The low shelf and the two side shelves of a garden barbecue cart are made up of separate slats, and one design should serve all three. We need 360,000 a year, and the cart has to stay light.

Each slat bridges two 1 mm steel flanges and is held to each by one M4 countersunk screw with a nut below. The screws are 308 mm apart, 154 mm either side of the slat's middle. Neighbouring slats are as close as 69 mm, centre to centre, and a leg stands 34 mm from the centreline of the last one.

The worst load is 100 N on the middle of a single slat. People set plates down on the shelf and wipe it, so nothing may stand proud. Expect rain.

Light, cheap and pleasant to touch points to pine, sawn from planed stock with the grain along the length. It is left bare; how it stands up to rain is to be tested.

The section is 48 x 9 mm. With 100 N in the middle, 100 x 308 / 4 = 7,700 N mm over 648 mm³ gives 12 MPa, which clear pine bears several times over. At 48 mm wide it leaves 21 mm between slats at the closest pitch and 10 mm to the leg.

At 334 mm long, the slat runs 13 mm past each screw's centre, which guards against splitting. The 4.5 mm holes are countersunk to 11 mm at 90 degrees, so an M4 head of about 9 mm sits 1 mm below the surface. Nearly 6 mm of wood is left under the cone. The long edges are rounded to 1 mm for the hand.

The model, in CadQuery:

```python
"""Slat."""

import cadquery as cq

M4_HOLE = 4.5
SLAT_L, SLAT_W, SLAT_T, SLAT_R = 334, 48, 9, 1
SLAT_HOLE_Y, SLAT_SINK_D = 154, 11

slat = (
    cq.Workplane("XY")
    .box(SLAT_W, SLAT_L, SLAT_T, centered=(True, True, False))
    .edges("|Y")
    .fillet(SLAT_R)
    .faces(">Z")
    .workplane(origin=(0, 0, SLAT_T))
    .pushPoints([(0, -SLAT_HOLE_Y), (0, SLAT_HOLE_Y)])
    .cskHole(M4_HOLE, SLAT_SINK_D, 90)
)

result = slat
```
